- Stiffens a pump cabinet's end wall, of 2 mm steel, where water hoses are plugged in and pulled off, and a nitrogen tube is held by a compression nut. It lies against the wall's inner face.
- Places are y/z from the cabinet's middle at the floor.
- Two water couplings, M16, at -60/76 and -25/76, reach 69 out from the wall. Their nuts are 19 across flats.
- The nitrogen inlet, M12, at -85/63, reaches 46 out. Its nut is 18 across flats and 6 high, and its thread ends 12 behind the wall's outer face.
- Keep clear of the exhaust's opening in the wall, 46 across, centred at 10/44; of a flow sensor on the wall from y 12 on; and of a nut 8 across at -104/102.
- 1,000 a year, indoors.

A sideways pull on a coupling acts on a lever of 69 mm and bends the thin wall round its hole. A second plate just there costs less weight than a thicker wall.

Thickness is limited by the nitrogen inlet: 12 - 2 - 6 leaves 4 mm. The plate is 3, so the nut still engages fully with 1 mm of thread to spare. Even if wall and plate only bend side by side, stiffness rises from 2³ = 8 to 8 + 27 = 35, or 4.4 times.

The outline is 89 x 48, large enough for all three nuts to bear on it fully. One lower corner is cut off at a slant, because a square corner would stand in the exhaust's opening; the slant clears it by about 5. All corners are rounded to 4.

Holes are 0.5 over the threads, like an ordinary panel hole. The plate is laser-cut flat from S235, which can be spot-welded to the steel wall and painted with it.

CAD program (build123d, mm):

```python
"""Coupling plate."""

from build123d import *

BULKHEAD = 16  # M16 x 1
WATER_IN_AT = (-60, 76)
WATER_OUT_AT = (-25, 76)
GAS_IN_AT = (-85, 63)
GAS_IN_THREAD = 12
COUPLING_PLATE, COUPLING_PLATE_T = [(-99, 50), (-20, 50), (-10, 64), (-10, 98), (-99, 98)], 3


def outline(points, plane=Plane.XY):
    """A polygon; a third number rounds that corner."""
    with BuildSketch(plane) as sketch:
        with BuildLine():
            Polyline([p[:2] for p in points], close=True)
        make_face()
        for p in points:
            if len(p) == 3:
                fillet(sketch.vertices().sort_by_distance((p[0], p[1], 0))[0], p[2])
    return sketch.sketch


with BuildPart() as part:
    with BuildSketch(Plane.YZ):
        add(outline([(*corner, 4) for corner in COUPLING_PLATE]))
        for d, places in ((BULKHEAD, [WATER_IN_AT, WATER_OUT_AT]), (GAS_IN_THREAD, [GAS_IN_AT])):
            with Locations(*places):
                Circle((d + 0.5) / 2, mode=Mode.SUBTRACT)
    extrude(amount=COUPLING_PLATE_T)

result = part.part
```
